The tug's sensor mast must come off as a unit. Design the plate at its bottom, with the column's axis as zero and y pointing astern.

The column is an aluminium tube of 50 x 80 mm with 5 mm walls, long side fore and aft, welded on top. Underneath are 1.5 mm of roof sheet and a 4.8 mm steel seat. Both have four 9 mm holes at x = ±41 mm, y = −36 and +20 mm, and a cable opening of 36 x 50 mm centred at y = −8 mm. Screws can only be put in from below, and nobody can reach a nut from above once the mast is wired.

Somebody may push the mast's top sideways with 200 N, 330 mm above the roof. We build 150 a year.

The screws come from below and nuts are ruled out, so the plate holds the threads itself: four M8, tapped through 9.53 mm of 6061-T6. That is more than one screw diameter of thread, and the alloy welds to the aluminium column.

The plate is 112 mm square. It stands 31 mm out beyond the column's sides, which leaves room for the weld and puts the screws outside it. A 200 N push at 330 mm makes 66 N m. The plate tips about its edge, 97 mm from the far pair of screws, so each of them takes about 340 N, little for an M8.

The cable opening repeats the one below, 36 x 50 mm with 8 mm corners, and lies wholly inside the tube's bore, so leads pass straight up. The outer corners are rounded to 10 mm. The outline is laser cut.

CAD program (CadQuery, mm):

```python
"""Mast foot. The column's axis stands at x = 0, y = 78, not at the origin; y points astern, and the underside is z = 0."""

import cadquery as cq

PLATE = 9.53
SIDES = (-1, 1)  # the robot's right, its left
COLUMN_Y = 78
MAST_FOOT, MAST_DUCT = (112, 112), (36, 50)
MAST_BOLTS = [(s * 41, y) for s in SIDES for y in (42, 98)]  # four M8


def rounded_plate(size, radius, y):
    return (
        cq.Workplane("XY", origin=(0, y, 0))
        .rect(*size)
        .extrude(PLATE)
        .edges("|Z")
        .fillet(radius)
    )


def holes(points, diameter):
    return cq.Workplane("XY").pushPoints(points).circle(diameter / 2).extrude(PLATE)


foot = (
    rounded_plate(MAST_FOOT, 10, COLUMN_Y)
    .cut(rounded_plate(MAST_DUCT, 8, COLUMN_Y - 8))
    .cut(holes(MAST_BOLTS, 8))
)

result = foot
```
